A router spindle runs at 10,000 rpm on a 10 mm shaft in two 6900 bearings. A lock nut at the top has to clamp both inner rings against a shoulder at the bottom, and the force needs a path from one ring to the other.

- The facing sides of the two bearings are 77 mm apart.
- The inner rings are 13.8 mm outside. Seals and outer rings must not be touched.
- The surrounding tube has an 18 mm bore and stands still.
- Allow 3 kN of clamping force.
- The distance also sets a wave spring on the upper outer ring, which changes by about 110 N per mm. It should stay within 10 N.
- The part must slide over the shaft by hand.

Required: 120 a year.

A plain steel tube does this, turned from free-cutting bar and blackened. The outside is 13.5 mm, just inside the 13.8 mm ring, so it presses on the ring and never on the seal. It clears the fixed tube by over 2 mm.

The bore is 10.2 mm. It slides on easily, yet can sit only 0.1 mm off centre. At 10,000 rpm its 37 g then pull with about 4 N, which the bearings hardly notice; a looser bore would raise that in proportion.

The wall of 1.65 mm gives 61 mm² of steel, and 39 mm² at the chamfered ends, so 3 kN is at most 77 MPa. The length is 77 mm, and an error of 0.05 mm changes the spring's force by only 6 N. The end faces must be square, or the nut would bend the shaft. Their edges are chamfered 0.3 mm.

CAD program (CadQuery, mm):

```python
"""Spindle spacer."""

import cadquery as cq

RING_EDGE = 0.3
BEARING_6900 = (10, 22, 6, 13.8)
QUILL_L = 102
QUILL_SEAT = 20.2
WAVE_H = 1.2
SPACER_TUBE_D = 13.5
SPACER_TUBE_BORE = BEARING_6900[0] + 0.2
SPINDLE_SPAN = QUILL_L - QUILL_SEAT + WAVE_H - BEARING_6900[2]  # between the bearings

inside = SPACER_TUBE_BORE
outside = SPACER_TUBE_D
length = SPINDLE_SPAN
edge = RING_EDGE

result = (
    cq.Workplane("XY")
    .circle(outside / 2)
    .circle(inside / 2)
    .extrude(length)
    .faces("<Z or >Z")
    .edges()
    .chamfer(edge)
)
```
